We need the top of a motor's spinning bell, for a drone that sprays crops. Measure from the motor axis and the cap's top face, z up. A propeller hub sits on that face, with four M4 screws at x ±11, y ±11 that reach 7 mm in. A 12 mm shaft comes down through the centre; its 16 mm head rests on the top face and takes the lift. The upper bearing's inner ring, 17.1 mm outside, ends at z −15 and must be backed there. The steel magnet ring is 88 mm outside and 85 mm inside, with its upper edge at z −5.5. Fixed coils reach up to z −8.5 and out to 38.4 mm radius. It turns at up to 3,700 rpm, passes 5.5 N m from ring to hub and lifts 139 N. Cooling air has to escape near the top, while rain should not fall straight in. Yearly need: 12,000.

A closed disc keeps rain off the coils, so the air leaves sideways under its rim. The disc is 3 mm thick, with twelve feet below that enter the magnet ring; between them 2.5 mm of height stays open. The feet are turned to 84.92 mm over 3.5 mm for bonding. Torque puts 5.5/0.0425 = 129 N on about 240 mm² of glue, roughly 0.5 MPa.

The centre boss runs down to z −15 and is 16.4 mm across there, so it touches only the bearing's inner ring. Its 11.97 mm bore presses onto the shaft for 15 mm. Four threaded bosses give 9.5 mm of depth, and a rib from each runs towards the rim. The ribs end at z −6, 2.5 mm clear of the coils.

I die-cast it in A380, then turn the feet and ream the bore in one chucking so that the bell runs true.

The part in CadQuery (millimetres):

```python
"""Motor cap. Its top face, the brief's zero, lies at z = 75 here."""

import cadquery as cq

BEARING = (12, 28, 8)  # 6001
BEARING_ZS = (29, 52)
BELL_D = 88
YOKE_BORE = 85
YOKE_TOP = 69.5
CAP_TOP, CAP_T, CAP_TOE, CAP_VANES, CAP_BOSS = 75, 3, 66, 12, 65.5
PRESS = 0.03
GLUE_PLAY = 0.08  # on the diameter, for retaining compound
HUB_SCREW = 11
HUB_SCREW_D = 4


def corners(x, y):
    return [(x, y), (-x, y), (-x, -y), (x, -y)]


def revolved(profile):
    """A solid of revolution about the z axis, from its (radius, height) corners."""
    return cq.Workplane("XZ").polyline(profile).close().revolve(360, (0, 0), (0, 1))


BEARING_TOP = BEARING_ZS[1] + BEARING[2]
TOE_D = YOKE_BORE - GLUE_PLAY


def motor_cap_casting():
    r, under = BELL_D / 2, CAP_TOP - CAP_T
    downward = cq.Plane(origin=(0, 0, under + 1), xDir=(1, 0, 0), normal=(0, 0, -1))

    # the gaps between them blow the cooling air out
    vanes = (
        cq.Workplane(downward)
        .polarArray(r - 3, 0, 360, CAP_VANES)
        .rect(10, 6.5)
        .extrude(under + 1 - CAP_TOE, taper=4)
    )
    feet = revolved([
        (r - 5.5, under + 1), (r - 4.7, CAP_TOE), (YOKE_BORE / 2 + 0.3, CAP_TOE),
        (YOKE_BORE / 2 + 0.5, YOKE_TOP - 0.3), (r - 0.2, YOKE_TOP - 0.3),
        (r - 0.1, under), (r - 0.3, under + 1),
    ]).intersect(vanes)

    bosses = (
        cq.Workplane(downward)
        .pushPoints(corners(HUB_SCREW, HUB_SCREW))
        .circle(9 / 2)
        .extrude(under + 1 - CAP_BOSS, taper=3)
    )
    ribs = (
        cq.Workplane(downward)
        .polarArray((r + 4) / 2, 45, 360, 4)
        .rect(r - 10, 2.8)
        .extrude(4, taper=4)
    )

    cap = revolved([
        (BEARING[0] / 2 - 1.2, CAP_TOP), (r - 1, CAP_TOP), (r - 0.1, CAP_TOP - 1), (r, under),
        (9.8, under), (9.3, CAP_BOSS), (8.4, CAP_BOSS - 1),
        (8.2, BEARING_TOP - 0.3), (BEARING[0] / 2 - 0.4, BEARING_TOP - 0.3),
    ])
    return cap.union(feet).union(bosses).union(ribs)


CAP_BORE = BEARING[0] - PRESS

toe_turning = (
    cq.Workplane("XY", origin=(0, 0, CAP_TOE - 1))
    .circle(BELL_D / 2 + 1)
    .circle(TOE_D / 2)
    .extrude(YOKE_TOP - CAP_TOE + 1)
)
hub_facing = cq.Workplane("XY", origin=(0, 0, BEARING_TOP - 1)).circle(10).extrude(1)

cap = (
    motor_cap_casting()
    .cut(toe_turning)
    .cut(hub_facing)
    .faces(">Z")
    .workplane(origin=(0, 0, CAP_TOP))
    .hole(CAP_BORE)
    .pushPoints(corners(HUB_SCREW, HUB_SCREW))
    .hole(HUB_SCREW_D)
)

result = cap
```
